- Closes one end of a welded box boom and keeps the box square where a robot arm twists it.
- Top and bottom plates: 450 wide, inner faces 430 mm apart.
- Side walls: 10 mm thick, outer faces 434 mm apart. They stop 18 mm short of the plates' ends, and that recess is all the depth there is.
- The arm's mounting begins 10 mm from the boom's tip. Its starting torque is 3.1 kN m about the boom's length.
- Spatter and dust must stay out. No cable passes here.
- Needed: 400 a year.

An open box end could rack a little when the arm starts, and would collect spatter. So the end is a full plate with no opening.

I make it 434 mm wide, to lie over the ends of both side walls rather than between them. Their cut ends are then covered, and the width needs no fitting. The height is the full 430 between top and bottom plates.

At 10 mm thick it leaves 8 mm of the 18 mm recess, a ledge for the outside fillet welds along the top and bottom plates. At the sides it ends flush with the walls' outer faces, where a fillet has no corner to lie in, so those two seams are butt-welded from outside. The torque puts 3.1 kN m / (2 x 424 x 440 mm²) = 8.3 N/mm into the wall, under 1 MPa, so the thickness follows the welds and not the stress. A butt weld only 2 mm deep carries it at about 4 MPa, so the side edges need no bevel. The plate is a plain rectangle of S235, laser-cut, with nothing to drill or bend.

CAD program (FreeCAD, mm):

```python
"""Boom end."""

import FreeCAD as App
import Part
from FreeCAD import Vector

PLATE_T = 10
BOOM_W = 450
BOOM_H = 450
BOOM_WEB_IN = 8
BOOM_INSIDE = BOOM_W - 2 * (BOOM_WEB_IN + PLATE_T)

BOOM_WEB_H = BOOM_H - 2 * PLATE_T
w = BOOM_INSIDE + 2 * PLATE_T
thickness = PLATE_T

result = Part.makeBox(w, BOOM_WEB_H, thickness, Vector(-w / 2, -BOOM_WEB_H / 2, 0))
Part.show(result)
```
